- Eight of these carry the gate's return current from a driver board to the cathode flange of a power semiconductor, which makes 40,000 a year.
- Datum: the board's top face, z = 0, and the semiconductor's axis.
- The flange is 0.5 mm copper, with its flat underside at z = 1.2 mm. It belongs to a housing that is brazed and then nickel-plated before it meets the board.
- A steel clamp ring on the flange covers radii 63.5 to 72 mm. One M3 screw per spacer, on a 68 mm radius, pulls ring, flange, spacer and board together.
- At the same level lies a gate terminal of 60 mm radius. Its fingers, 20 mm wide, are centred 22.5° to each side of the spacer, at 20 V to the cathode.
- This part locates rigid plastic pads, whose straight sides run 8.2 mm from its radial centreline.
- Current: 4,000 A in all, for microseconds.
- Surroundings: dry air, -25 to 50 °C.

Each spacer takes 4,000 / 8 = 500 A for a few microseconds, so it should be a short, wide block of copper. It fills the 1.2 mm between board and flange and offers about 127 mm² of contact, or 3.9 A/mm².

The curved edges follow the clamp ring, from 63.5 to 72 mm radius. The screw's force then goes straight down through solid metal and does not bend the thin flange. The 3.4 mm hole clears the M3 screw.

At 16 mm wide, the spacer stays 7 mm from the gate fingers and 3.5 mm from the terminal's ring, ample for 20 V. Its two short sides are straight and parallel, so the plastic pads can locate on them.

Oxygen-free copper is used because the spacer is brazed under the flange along with the housing. Eight loose pieces would shift while the disc is lowered onto the board. With 40,000 a year and one flat outline, stamping is the obvious process. Tumbling takes off the burr, so that the face lies flat on the board.

The model, in FreeCAD:

```python
"""Cathode spacer."""

import math

import FreeCAD as App
import Part
from FreeCAD import Vector

RING_R = 72
RING_IN_R = 63.5
SCREW_R = 68
SPACER_T = 1.2
SPACER_W = 16
M3_CLEAR = 3.4

# Ring segment between the two straight sides
half_w = SPACER_W / 2
x_out = math.sqrt(RING_R**2 - half_w**2)
x_in = math.sqrt(RING_IN_R**2 - half_w**2)

p1 = Vector(x_out, -half_w, 0)
p2 = Vector(x_out, half_w, 0)
p3 = Vector(x_in, half_w, 0)
p4 = Vector(x_in, -half_w, 0)

profile = Part.Wire([
    Part.Arc(p1, Vector(RING_R, 0, 0), p2).toShape(),
    Part.LineSegment(p2, p3).toShape(),
    Part.Arc(p3, Vector(RING_IN_R, 0, 0), p4).toShape(),
    Part.LineSegment(p4, p1).toShape(),
])
spacer = Part.Face(profile).extrude(Vector(0, 0, SPACER_T))

# Round the four upright corners
corners = [e for e in spacer.Edges if e.BoundBox.ZLength > SPACER_T / 2]
spacer = spacer.makeFillet(0.8, corners)

# Screw hole
hole = Part.makeCylinder(M3_CLEAR / 2, SPACER_T + 2, Vector(SCREW_R, 0, -1))
result = spacer.cut(hole)
Part.show(result)
```
